Two screw bearings sit in a 28 mm bore, their outer rings ending 2 mm below the face of an aluminium plate, and this part must hold them there against 1,020 N of thrust even if the pair is 0.5 mm under width. The plate has four M4 threads on a 37 mm circle round the same axis; a spacer 17 mm in diameter and, from 5 mm outside the plate, a locknut 22 mm across its corners turn inside the part. It also centres a motor bracket by that bracket's 46 mm bore, which is 10 mm deep and must hold the screw heads too; 1,000 are made each year.

Everything here is round and concentric, so nose, rim and bore are turned in one chucking from C45, then the holes are drilled in a jig. Steel keeps the flange stiff in a small height.

The nose is 27.96 mm in diameter and 3 mm long. It reaches the rings 2 mm down and leaves the flange 1 mm clear of the plate, so the screws always pull on the bearings, also with a thin pair.

The flange is 4.2 mm thick. With its 1 mm gap and 4 mm screw heads it takes 9.2 of the 10 mm in the bracket. Its 45.96 mm rim leaves 0.02 mm of radial play, which centres the bracket.

The 23 mm bore clears the locknut's corners by 0.5 mm. That matters because the flange ends 0.2 mm beyond the nut's inner face.

The part in build123d (millimetres):

```python
"""Bearing retainer. z = 0 is the nose that clamps the outer rings; the rim centres the motor bracket."""

from math import sqrt
from build123d import *

CLEARANCE = {3: 3.4, 4: 4.5, 5: 5.5}
LEAD_IN = 0.5
AXIS_Z = 41
THRUST_D = 28
RETAINER_D = 46
RETAINER_T = 4.2
RETAINER_PCD = 37
RETAINER_NOSE, RETAINER_BORE = 3, 23  # the flange stands clear of the plate, and the bore of the locknut
SPIGOT_PLAY = 0.04
UP = (Align.CENTER, Align.CENTER, Align.MIN)


def bolt_square(pcd, z=AXIS_Z):
    """Four places at 45 degrees on a bolt circle centred on (0, z); this part takes them as (x, y), with z = 0."""
    half = pcd / 2 / sqrt(2)
    return [(a * half, z + b * half) for a, b in ((-1, 1), (1, 1), (1, -1), (-1, -1))]


with BuildPart() as part:
    Cylinder((THRUST_D - SPIGOT_PLAY) / 2, RETAINER_NOSE, align=UP)
    with Locations((0, 0, RETAINER_NOSE)):
        Cylinder((RETAINER_D - SPIGOT_PLAY) / 2, RETAINER_T, align=UP)
    rims = part.edges().filter_by(GeomType.CIRCLE).group_by(Axis.Z)
    chamfer(rims[0] + rims[-1], LEAD_IN)
    Hole(RETAINER_BORE / 2)
    with Locations(*bolt_square(RETAINER_PCD, 0)):
        Hole(CLEARANCE[4] / 2)

result = part.part
```
